The remote of a toy needs a lid over its four AA cells (92 g). It must open only with a screwdriver, and the screw must stay on the lid.

Datum: the remote's back face, z inward, y up from its foot, x from its middle. The lid lies in a recess 1.6 mm deep, x ±60 and y 12.5 to 56. The recess floor is 1.6 mm thick, and the shell just beyond the recess's lower edge 3.2 mm. At x = ±30 it has windows 8.4 mm wide, from y = 12.5 to 16.3, with room behind to z = 4.9. At x = 0 a slot 5.4 mm wide runs from y = 46.8 to 54.0 down to z = 6.8. In its floor, at y = 49.5, a 1.8 mm pilot hole goes on to z = 12.8. The screw is 2.3 by 12 mm with a plain neck, 1.6 mm across and 7 mm long, under its head.

The cells come as close as z = 1.85. In a 1 m fall, at 100 g, they strike the lid with 90 N. Yearly need: 100,000.

One screw is enough if the other end hooks in. The lid is a 1.6 mm ABS plate, moulded flush with the back.

Two hooks, 8 mm wide, pass the windows and slide 1.5 mm behind the recess's lower edge. They take about 53% of the cells' blow, 24 N each; with 1.6 mm of lever on a 1.3 mm stem that is 17 MPa.

A round keeper, 5 mm across and 5.2 mm high, stands in the slot and holds the screw captive. The plate's hole is only 1.9 mm, so the screw is turned through it once, until its neck runs free. Unscrewed, the 5 mm of thread draws back into the keeper's wider bore but cannot leave through the plate.

The plate ends at y = 54. That leaves 2 mm to slide, of which the hooks need 1.5 mm to come free, and two sets of five shallow grooves give the thumbs a grip.

CAD program (FreeCAD, mm):

```python
"""Cell cover. . Two hooks slide under the shell's ledge, and one screw holds it; this is turned through the cover's hole until its neck runs free there, and so stays captive."""

import FreeCAD as App
import Part
from FreeCAD import Vector
from math import radians, tan

RIB_DRAFT = 0.6  # ribs, bosses and bores
RIB_LEAN = tan(radians(RIB_DRAFT))
CAPTIVE_SCREW = (2.3, 12, 1.8, 2.7)
PLAY = 0.2  # between moulded pieces that slide or drop together
SHELL = 1.6
COVER_HALF, COVER_Y, COVER_SCREW, COVER_HOOKS = 60, (12.5, 54), (0, 49.5), (-30, 30)
KEEPER_D = 5
KEEPER_H = 5.2
KEEPER_HOLE = 1.9


def boss(d, root, tip, at):
    """A drafted round boss or pocket, d across at its tip."""
    height = abs(tip - root)
    return Part.makeCone(d / 2 + height * RIB_LEAN, d / 2, height, Vector(*at, root), Vector(0, 0, tip - root))


def hole(d, z0, z1, at):
    """A straight hole, as a core pin leaves it."""
    return Part.makeCylinder(d / 2, z1 - z0, Vector(*at, z0))


def block(x, y, z, corner=0):
    """A block or window too low to need draft."""
    box = Part.makeBox(x[1] - x[0], y[1] - y[0], z[1] - z[0], Vector(x[0], y[0], z[0]))
    if corner:
        upright = [e for e in box.Edges if e.BoundBox.ZLength > (z[1] - z[0]) / 2]
        box = box.makeFillet(corner, upright)
    return box


def span(width, middle=0):
    return (middle - width / 2, middle + width / 2)


edge = COVER_Y[0] + 0.2
part = block(span(2 * COVER_HALF - 0.4), (edge, COVER_Y[1]), (0, SHELL), corner=1.8)
added = []
for x in COVER_HOOKS:
    added.append(block(span(8, x), (edge, edge + 1.3), (SHELL, 2 * SHELL + 1.5)))
    added.append(block(span(8, x), (edge - 1.7, edge), (2 * SHELL + PLAY, 2 * SHELL + 1.5)))
added.append(boss(KEEPER_D, SHELL, SHELL + KEEPER_H, COVER_SCREW))
part = part.multiFuse(added).removeSplitter()

part = part.cut(boss(CAPTIVE_SCREW[3], SHELL + KEEPER_H, SHELL, COVER_SCREW))
part = part.cut(hole(KEEPER_HOLE, 0, SHELL, COVER_SCREW))
grips = [block(span(14, x), span(1.2, y), (0, 0.4)) for x in (-38, 38) for y in range(36, 49, 3)]  # thumb grips
part = part.cut(Part.makeCompound(grips))

result = part.removeSplitter()
Part.show(result)
```
